On each side of a delivery robot, a pivoting arm holds a drive wheel; this part carries a swivel castor out ahead of the arm. Distances run forward from the wheel's axle, along the arm's centreline. The arm offers a flat top, 28 mm wide, that ends at 112 mm, with M6 threads at 52 and 100.

The castor's swivel is at 178 mm, offset 8 mm toward the robot's middle. Its 55 × 55 mm top plate, 2.5 mm thick, has four 5.5 mm holes on a 42 mm square, and lies level with the arm's top. A fixed bracket stands 48 mm inboard of the swivel. Over sills the wheel pushes up with 300 N, at up to 20 mm from the swivel. Left and right arms mirror each other; 6,000 pieces a year cover both.

Arm and castor plate lie at one level, so a flat plate on top of both joins them without a bend. Turned over, the same plate fits the other side, and one part number serves.

The wheel's push tries to lift the plate off the arm, so the bending peaks at the front screw. There the lever is 198 − 100 = 98 mm, and the 36 mm width loses 6.6 to the hole: 300 × 98 / (29.4 × 10² / 6) = 60 MPa. Aluminium 6061-T6 yields at about 275, which leaves room for shocks and fatigue.

The 10 mm thickness also takes the castor's M5 threads directly, so no nuts are needed above. Over the castor the plate widens to a 58 mm square, which supports the whole top plate and stays 19 mm clear of the fixed bracket. It is laser-cut, drilled and tapped in a jig, and tumbled.

The part in FreeCAD (millimetres):

```python
"""Outrigger."""

import math
import FreeCAD as App
import Part
from FreeCAD import Vector

SIDES = (1, -1)  # right, left
CLEAR = {2: 2.4, 3: 3.4, 4: 4.5, 5: 5.5, 6: 6.6}  # clearance holes, ISO 273 medium
ARM_X = 136
ARM_NOSE_Y = 112
OUTRIGGER_T, OUTRIGGER_W, OUTRIGGER_PAD, OUTRIGGER_SCREW_Y = 10, 36, 58, (52, 100)
CASTOR_X = 128
CASTOR_Y = 178
CASTOR_HOLES = 42


def both(*spots):
    """Each spot on the right side and on the left."""
    return [(s * x, *rest) for x, *rest in spots for s in SIDES]


def corners(x, y):
    return both((x, y), (x, -y))


def outline(points, radius):
    """Face within the points, its corners rounded."""
    points = [Vector(x, y, 0) for x, y in points]
    arcs = []
    for before, corner, after in zip([points[-1], *points[:-1]], points, [*points[1:], points[0]]):
        u, v = (before - corner).normalize(), (after - corner).normalize()
        half_angle = u.getAngle(v) / 2
        setback = radius / math.tan(half_angle)
        middle = corner + (u + v).normalize() * (radius / math.sin(half_angle) - radius)
        arcs.append((corner + u * setback, middle, corner + v * setback))
    edges = []
    for arc, following in zip(arcs, [*arcs[1:], arcs[0]]):
        edges.append(Part.Arc(*arc).toShape())
        edges.append(Part.LineSegment(arc[2], following[0]).toShape())
    return Part.Face(Part.Wire(edges))


def holes(d, t, *spots):
    """Round holes to take out of a sheet. A whole 2, 3, 4, 5 or 6 is a tapped hole."""
    return [Part.makeCylinder(d / 2, t, Vector(x, y, 0)) for x, y in spots]


def outrigger():
    """It carries the right front castor ahead of its arm; turned over, the left. x = 0 is the arm's middle."""
    x, pad_half, half, tail = CASTOR_X - ARM_X, OUTRIGGER_PAD / 2, OUTRIGGER_W / 2, OUTRIGGER_SCREW_Y[0] - 12
    edges = [[(s * half, tail), (s * half, ARM_NOSE_Y), (x + s * pad_half, CASTOR_Y - pad_half), (x + s * pad_half, CASTOR_Y + pad_half)] for s in SIDES]
    plate = outline(edges[0] + edges[1][::-1], 6).extrude(Vector(0, 0, OUTRIGGER_T))
    screws = holes(CLEAR[6], OUTRIGGER_T, *((0, y) for y in OUTRIGGER_SCREW_Y))
    castor = holes(5, OUTRIGGER_T, *((x + u, CASTOR_Y + v) for u, v in corners(CASTOR_HOLES / 2, CASTOR_HOLES / 2)))
    return plate.cut(screws + castor)


result = outrigger()
Part.show(result)
```
